This plate carries the circuit of a power module and passes about 700 W to a heat sink, held only by two M5 screws at x = ±40 from its centre, each pulling 3,500 N through a bush with a 6.58 shank 2.4 long and an 8.4 collar. On top it takes two soldered substrates, 29.5 x 37.5, centred at x = ±16, and four plastic pegs, 1.9 in diameter and 1.2 long, at x = 41, y = ±13 and ±17; soldering lifts its middle by about 0.2. It sits in a case opening of 90.4 x 43.4 with 1.7 corner radii, whose rim hangs 1.6 below the plate's top and must stay off the sink; the plate may weigh 130 g, and 100,000 are needed a year.

Heat decides the material: ETP copper, nickel plated. At 90 x 43 x 3 it weighs 102 g; 5 thick would be 170 g, over the limit. Three also leaves 0.6 under the bush shanks and 1.4 between the case's rim and the sink.

With screws only at the ends, a flat plate would press poorly in the middle. The blank is therefore pressed 0.3 convex below, and the 0.1 drawn here is what should remain after soldering. The top is hollow by the same amount, so the thickness stays even, and solder fills the hollow.

Blanking suits the plain outline; the 1.5 corners leave 0.2 of play in the case. The holes are drilled after pressing, so the bow doesn't distort them. The bush seats are then reamed to 6.5, an interference of 0.08, since a drill alone can cut oversize by as much. The peg holes are 2 wide and 1.5 deep, which leaves 0.3 under each peg for epoxy.

CAD program (OpenSCAD, mm):

```openscad
// Baseplate. Convex below, so that the two end screws press its middle onto the heat sink. Solder and adhesive fill the hollow above.

$fn = 96;

SIDES = [1, -1];
MOUNT_PITCH = 80;
BASE_L = 90;
BASE_W = 43;
BASE_T = 3;
BASE_R = 1.5;
BOW = 0.1;
SEAT_D = 6.5;
TAB_X = 41;
PAIR_Y = 15;
PEG_HOLE = 2;
PEG_DEPTH = 1.5;
PEG_PITCH = 4;
PEGS = [for (s = SIDES, k = SIDES) [TAB_X, s * PAIR_Y + k * PEG_PITCH / 2]];

DISH_R = 56;  // reaches past the corners of the baseplate
DISH_STEP = 2;
eps = 0.1;

// The lower cap of a ball that passes through the baseplate's ends at height z, and hangs lower by bow in the middle.
module dish(bow, z) {
    radius = pow(BASE_L / 2, 2) / (2 * bow);
    arc = [for (r = [0 : DISH_STEP : DISH_R])
        [r, z - bow + radius - sqrt(radius * radius - r * r)]];
    rotate_extrude()
        polygon(concat(arc, [[DISH_R, 4 * BASE_T], [0, 4 * BASE_T]]));
}

module blank() {
    linear_extrude(4 * BASE_T, center = true)
        offset(r = BASE_R)
            square([BASE_L - 2 * BASE_R, BASE_W - 2 * BASE_R], center = true);
}

difference() {
    intersection() {
        blank();
        dish(BOW, 0);
    }
    dish(BOW, BASE_T);

    for (s = SIDES)
        translate([s * MOUNT_PITCH / 2, 0, 0])
            cylinder(d = SEAT_D, h = 4 * BASE_T, center = true);

    for (p = PEGS)
        translate([p[0], p[1], BASE_T - PEG_DEPTH])
            cylinder(d = PEG_HOLE, h = PEG_DEPTH + eps);
}
```
